Closing the top of a mower's blade motor against rain and clippings, this cover also holds the rotor's upper bearing, 12 x 32 x 10, with a 1 mm wave spring on top of it. The motor cup's top face is the datum: its bore is 68.04 mm, its outside 84 mm, it has four M4 threads on a 76 mm circle, the windings end 10 mm below, and the bearing sits from 5 mm below to 5 mm above. A stone strike puts 270 N sideways on that bearing, the motor's cable leaves upward through an M12 x 1.5 gland, and 1,200 covers are needed a year.

Bearing, bore and seal all share the motor's axis, so the cap is turned in aluminium 6061, which also carries heat away. A 68 mm spigot reaches 5 mm into the cup and centres the bearing. It stops 5 mm above the windings.

The bearing pocket is 32.02 mm wide, a sliding fit, so the wave spring can set the preload before retaining compound fixes the ring. Its ledge is 6 mm above the datum, which leaves the spring its 1 mm. The strike presses with only 270 / (32 x 10) = 0.8 MPa.

An O-ring of 1.5 mm cord lies in a groove on the spigot. Its room is 1.17 mm, so it is squeezed by 22 percent. The flange is 84 mm across, flush with the cup, and 12 mm thick, with four 4.5 mm holes. The gland's hole stands 25 mm off centre, which leaves 3 mm to the pocket and nearly 2 mm to the groove.

The part in OpenSCAD (millimetres):

```openscad
// Motor cap. z = 0 is the blade's underside, and z points up; the cup's top face, the datum, lies at z = 101.

$fn = 192;
eps = 0.01;

function xy(p) = [p[0], p[1]];
function toward(p, q, d) = p + (q - p) * d / norm(q - p);

// An outline (radius, z) in which a corner with a third number is chamfered by that much.
function chamfered(points) = let (n = len(points)) [
    for (k = [0 : n - 1])
        let (p = points[k], before = xy(points[(k + n - 1) % n]), after = xy(points[(k + 1) % n]))
        each len(p) > 2 ? [toward(xy(p), before, p[2]), toward(xy(p), after, p[2])] : [p]
];

function circle_of(radius, count, start = 0) =
    [for (k = [0 : count - 1]) let (t = start + 360 * k / count) [radius * cos(t), radius * sin(t)]];

CAP_SCREWS = circle_of(38, 4, 45);
SPINDLE_BEARING_Z = [31, 96];
CUP_TOP = 101;
CAP_TOP = 113;
STATOR_D = 68;
CAP_GROOVE = [65.7, 97.6, 99.6];
CAP = [
    [0, 108.5], [13, 108.5], [13, 107], [16.01, 107],
    [16.01, SPINDLE_BEARING_Z[1], 0.5], [STATOR_D / 2, SPINDLE_BEARING_Z[1], 0.5],
    [STATOR_D / 2, CAP_GROOVE[1]], [CAP_GROOVE[0] / 2, CAP_GROOVE[1]],
    [CAP_GROOVE[0] / 2, CAP_GROOVE[2]], [STATOR_D / 2, CAP_GROOVE[2]],
    [STATOR_D / 2, CUP_TOP], [42, CUP_TOP, 0.5], [42, CAP_TOP, 1], [0, CAP_TOP]
];
CAP_GLAND = 25;

module cap() {
    difference() {
        rotate_extrude() polygon(chamfered(CAP));
        for (p = CAP_SCREWS)
            translate([p[0], p[1], CUP_TOP - eps])
                cylinder(r = 2.25, h = CAP_TOP - CUP_TOP + 2 * eps);
        translate([CAP_GLAND, 0, CAP_TOP])
            cylinder(r = 6, h = 40, center = true);  // M12 x 1.5 for the gland
    }
}

cap();
```
